- The part joins a robot's camera neck and lidar to four posts. It is also the floor of the open well round the neck, so rain stands on it and must drain on ramps too, up, down and across.
- Datum: x rearward, y to the right, from the centre line above the middle axle.
- Posts, M6: x -120 and 85, y ±120.
- Neck foot, on top: M6 threads at x -65 and 5, y 16.5 and -23.5. It brings up to 39 Nm, fore and aft.
- Lidar pedestal, on top: 88 mm across, at x -210, y 0; four M5 screws on a 72 mm circle. A ledge that carries a cover's seal is glued round it and reaches 8 mm out.
- Well: x -86 to 44, y ±78.5. The collar round it has M4 threads at x -98 and 56, y ±60.
- Cables pass down at x -30, y -20.5 and -59.5, and under the lidar.
- M12 hose fittings for the drains.
- Electronics, M3 screws: a satellite receiver on top, at x 72, y -39 and 15; the neck's servo drive beneath, at x 13 and 83, y 32.
- Yearly need: 100.

Everything here bolts to one plane, so a flat plate does the job: 6061, 6.35 mm thick, laser-cut and anodised against standing water.

The neck's 39 Nm splits toward the front and rear posts. With 20 Nm over 100 mm of plate, the stress is 30 MPa.

The main field is 233 x 268 mm and just covers the posts. A tapering tongue runs forward to the lidar and ends 8 mm outside its pedestal, which leaves a rim for a seal.

Two M12 drains lie in diagonally opposite corners of the well, so one is on the low side whether the robot climbs, descends or stands across a ramp. Cable holes are 19 and 20 mm. The plate is thick enough for threads, so the drains and the small M3 holes for electronics are tapped directly, in a jig.

The part in FreeCAD (millimetres):

```python
"""Neck deck."""

import math
import FreeCAD as App
import Part
from FreeCAD import Vector

CLEARANCE = {3: 3.4, 4: 4.5, 5: 5.5, 6: 6.6, 8: 9}  # ISO 273, medium


def sin(degrees):
    return math.sin(math.radians(degrees))


def cos(degrees):
    return math.cos(math.radians(degrees))


def bolt_circle(d, count, start=0):
    return [(d / 2 * cos(start + 360 * k / count), d / 2 * sin(start + 360 * k / count)) for k in range(count)]


def both(points):
    """Each point and its mirror image across y = 0."""
    return [(x, side * y) for x, y in points for side in (-1, 1)]


def shifted(points, by):
    return [(x + by[0], y + by[1]) for x, y in points]


FOAM_W = 8
COLLAR_SCREWS = both([(-98, 60), (56, 60)])
LIDAR_X = -210
PEDESTAL_STEM = 88
LIDAR_SCREWS = bolt_circle(72, 4, 45)
POST_SIDE = 20
POST_X = (-120, 85)
POST_Y = 120
POSTS = both([(x, POST_Y) for x in POST_X])
SHELF_HALF = 110
NECK_DECK_T = 6.35
TRUNK_HOLE = 19
DRAINS = [(-72, -64), (30, 65)]
DRAIN_M = 12
BASE_X = -30
OUTPUT_Y = 52.5
LEAD_Z = -73
CAP_END = -124
BASE_SCREWS = [(x, z) for x in (-35, 35) for z in (-36, -76)]

UNITS = {
    "Satellite receiver": {"feet": [(0, -27), (0, 27)]},
    "Servo drive": {"feet": [(-35, 0), (35, 0)]},
}
RECEIVER_AT = (72, -12)
BASE_DRIVE_AT = (48, 32)
BASE_FOOT_SCREWS = [(BASE_X + x, OUTPUT_Y + z) for x, z in BASE_SCREWS]
TRUNK_HOLE_Y = OUTPUT_Y + CAP_END + 12
NECK_DECK_M3 = shifted(UNITS["Satellite receiver"]["feet"], RECEIVER_AT) + shifted(UNITS["Servo drive"]["feet"], BASE_DRIVE_AT)


def bore(d, z0, z1, at):
    return [Part.makeCylinder(d / 2, z1 - z0, Vector(x, y, z0)) for x, y in at]


def slab(length, width, z0, z1, radius, at):
    box = Part.makeBox(length, width, z1 - z0, Vector(at[0] - length / 2, at[1] - width / 2, z0))
    return box.makeFillet(radius, [e for e in box.Edges if e.BoundBox.ZLength > (z1 - z0) / 2])


def belt(circles):
    """The outline that a belt takes round circles (x, y, radius), listed anticlockwise."""
    def on_circle(circle, angle):
        x, y, r = circle
        return Vector(x + r * cos(angle), y + r * sin(angle), 0)

    following = circles[1:] + circles[:1]
    outs = []
    for (x0, y0, r0), (x1, y1, r1) in zip(circles, following):
        outs.append(math.degrees(math.atan2(y1 - y0, x1 - x0) - math.acos((r0 - r1) / math.hypot(x1 - x0, y1 - y0))))
    edges = []
    for start, end, out, next_out in zip(circles, following, outs, outs[1:] + outs[:1]):
        a, b = on_circle(start, out), on_circle(end, out)
        middle = out + (next_out - out) % 360 / 2
        edges.append(Part.LineSegment(a, b).toShape())
        edges.append(Part.Arc(b, on_circle(end, middle), on_circle(end, next_out)).toShape())
    return Part.Face(Part.Wire(edges))


(front, rear), half = POST_X, SHELF_HALF + POST_SIDE + 4
deck = slab(rear - front + 28, 2 * half, 0, NECK_DECK_T, 14, ((front + rear) / 2, 0))
nose = belt([(LIDAR_X, 0, PEDESTAL_STEM / 2 + FOAM_W), (front, -72, 10), (front, 72, 10)])
deck = deck.fuse(nose.extrude(Vector(0, 0, NECK_DECK_T))).removeSplitter()

holes = bore(CLEARANCE[6], 0, NECK_DECK_T, POSTS + BASE_FOOT_SCREWS)
holes += bore(CLEARANCE[5], 0, NECK_DECK_T, shifted(LIDAR_SCREWS, (LIDAR_X, 0)))
holes += bore(CLEARANCE[4], 0, NECK_DECK_T, COLLAR_SCREWS)
holes += bore(3, 0, NECK_DECK_T, NECK_DECK_M3)
holes += bore(20, 0, NECK_DECK_T, [(LIDAR_X, 0), (BASE_X, OUTPUT_Y + LEAD_Z)])
holes += bore(TRUNK_HOLE, 0, NECK_DECK_T, [(BASE_X, TRUNK_HOLE_Y)])
holes += bore(DRAIN_M, 0, NECK_DECK_T, DRAINS)

result = deck.cut(holes)
Part.show(result)
```
